Servo motor shaft, 5,000 rpm, 1.7 N m peak, output end exposed to a hose. All depths in mm behind the mounting face.

Customers' pulleys have a 3/8 in bore and a set screw, and use the length from 2.5 to 30 in front of the face. A lip seal for a 10 mm shaft runs at about 0.4. The 6000 bearing, bore 10, lies from 3 to 11 and holds the shaft both ways, with a DIN 471 ring in front. Rotor sheets and two end plates, bore 12, are pressed on from 15.8 to 63.8; a 4 x 4 x 40 key sits in the middle. The 608 bearing, bore 8, lies from 69 to 76. The encoder's hub, with a bore of 6.35 that is 18 deep, seats at 80 and is drawn up by an M3 screw from behind.

The belt pulls 90 N across, 25 in front of the face; a coupling pushes 65 N inward. 3,000 a year.

Hosing rules out plain carbon steel, and the seal wants a hard track, so I use 420 stainless: turned from both ends, hardened at the seal and ground on all seats between centres.

One collar, 14 mm across, stands between the front bearing and the rotor. Everything behind it gets smaller step by step (12.02, 11, 8, 7.6, 6.33), so each piece slides freely to its own seat. The front bearing comes from the other end, and a groove 9.6 across holds its ring.

That groove is the weak section in bending. 90 N x 28 mm over 87 mm³ is 29 MPa, and under 90 MPa even with a notch factor of three. The peak torque adds 10 MPa of shear.

The output end is 9.52 mm, with a flat 15 long and 0.5 deep for the set screw. The shoulder at 80 sets the encoder's depth. The rear end tapers over 2 mm to lead the hub on, and its M3 hole doubles as the grinding centre.

The part in CadQuery (millimetres):

```python
"""Shaft. z = 0 is the mounting face and z points toward the output end, so depths behind the face are negative z."""

import math
import cadquery as cq

LEAD_IN = 0.4
TAP_DRILL = {2: 1.6, 2.5: 2.05, 3: 2.5}
FRONT_BEARING, FRONT_BEARING_AT = (10, 26, 8), 3  # 6000
KEEPER_T = 2
SNAP_GROOVE_D = 9.6
SNAP_GROOVE_W = 1.1
KEEPER_AT = FRONT_BEARING_AT + FRONT_BEARING[2]
SHEETS = 120
SHEET_T = 0.35
LINER_T = 0.25
LINER_OUT = 2.25
COIL_BUILD = 2.3
WINDING_SHIELD_T, END_TURN_AIR = 0.5, 0.5  # insulating sheet and air in front of the stator's windings
STACK = SHEETS * SHEET_T
SADDLE_H = LINER_OUT + LINER_T
STACK_AT = KEEPER_AT + KEEPER_T + WINDING_SHIELD_T + END_TURN_AIR + COIL_BUILD + SADDLE_H
STACK_END = STACK_AT + STACK
CORE_BORE = 12
KEY = 4
KEY_LONG = 40
KEY_SEAT = 2.5
BALANCE_T = 3
REAR_BEARING, REAR_BEARING_AT, WAVE_ROOM = (8, 22, 7), 69, 1.5  # 608
WALL_AT = REAR_BEARING_AT + REAR_BEARING[2] + WAVE_ROOM
HUB_AT = 80
HUB_BORE = 6.35
SHAFT_D, SHAFT_OUT = 9.52, 30  # 3/8 in
FLAT_LONG, FLAT_DEEP = 15, 0.5
END_TAPER, END_THREAD, END_DRILL, END_CENTRE_D = (0.6, 2), 9.5, 11.5, 3.8  # lead-in and M3 centre hole at the encoder end
JOURNAL_OUT, JOURNAL_FIT, CORE_FIT, HUB_PLAY = 2.5, 0.006, 0.02, 0.02
COLLAR_D, NECK_D, SHAFT_END, CENTRE_D, STEP_CHAMFER = 14, 11, 96, 2, 0.2
TAIL_D = REAR_BEARING[0] + JOURNAL_FIT - 2 * STEP_CHAMFER
SHAFT_STEPS = [  # diameter, from depth, to depth
    (SHAFT_D, -SHAFT_OUT, -JOURNAL_OUT),
    (FRONT_BEARING[0] + JOURNAL_FIT, -JOURNAL_OUT, KEEPER_AT),
    (COLLAR_D, KEEPER_AT, STACK_AT - BALANCE_T),
    (CORE_BORE + CORE_FIT, STACK_AT - BALANCE_T, STACK_END + BALANCE_T + 1),
    (NECK_D, STACK_END + BALANCE_T + 1, REAR_BEARING_AT),
    (REAR_BEARING[0] + JOURNAL_FIT, REAR_BEARING_AT, WALL_AT),
    (TAIL_D, WALL_AT, HUB_AT),
    (HUB_BORE - HUB_PLAY, HUB_AT, SHAFT_END),
]
UNGROUND = (COLLAR_D, NECK_D, TAIL_D)


def turned(points):
    """The half section through (radius, z) points, revolved about z."""
    return cq.Workplane("XZ").polyline(points).close().revolve(360, (0, 0, 0), (0, 1, 0))


def blind_hole(d, depth, thread=0, thread_depth=0):
    """A drilled hole with its 140 degree point, from z = 0 down; a thread is plain, at its major diameter."""
    mouth = [(thread / 2, 0), (thread / 2, -thread_depth), (d / 2, -thread_depth)] if thread else [(d / 2, 0)]
    return turned([(0, 0), *mouth, (d / 2, -depth), (0, -depth - d / 2 * math.tan(math.radians(20)))])


def shaft_outline(stock=0):
    """(radius, z) from the output end to the encoder end, with stock on the ground steps; each of these has a lead-in on the side away from the collar."""
    points = []
    for d, start, end in SHAFT_STEPS:
        r, lead = d / 2 + stock, (LEAD_IN if start == -SHAFT_OUT else STEP_CHAMFER) + stock
        if d in UNGROUND:
            points += [(d / 2, -start), (d / 2, -end)]
        elif end <= KEEPER_AT:
            points += [(max(r - lead, points[-1][0] if points else 0), -start), (r, -start - lead), (r, -end)]
        elif end == SHAFT_END:
            points += [(r, -start), (r, END_TAPER[1] * (1 + stock / END_TAPER[0]) - end), (d / 2 - END_TAPER[0], -end)]
        else:
            points += [(r, -start), (r, lead - end), (r - lead, -end)]
    return [p for k, p in enumerate(points) if not k or math.dist(p, points[k - 1]) > 0.001]


centre, end_centre = (d / 2 / math.tan(math.radians(30)) for d in (CENTRE_D, END_CENTRE_D))
shaft = turned([(0, SHAFT_OUT - centre), (CENTRE_D / 2, SHAFT_OUT), *shaft_outline(), (END_CENTRE_D / 2, -SHAFT_END), (0, end_centre - SHAFT_END)])

end_hole = (
    blind_hole(TAP_DRILL[3], END_DRILL, 3, END_THREAD)
    .rotate((0, 0, 0), (1, 0, 0), 180)
    .translate((0, 0, -SHAFT_END))
)
snap_groove = (
    cq.Workplane("XY", origin=(0, 0, -FRONT_BEARING_AT))
    .circle(COLLAR_D / 2)
    .circle(SNAP_GROOVE_D / 2)
    .extrude(SNAP_GROOVE_W)
)
flat = cq.Workplane("XY", origin=(0, SHAFT_D / 2, SHAFT_OUT)).box(SHAFT_D, 2 * FLAT_DEEP, 2 * FLAT_LONG)
key_seat = (
    cq.Workplane("XZ", origin=(0, CORE_BORE / 2 - KEY_SEAT, -STACK_AT - STACK / 2))
    .slot2D(KEY_LONG, KEY, 90)
    .extrude(-KEY)
)

result = shaft.cut(end_hole).cut(snap_groove).cut(flat).cut(key_seat)
```
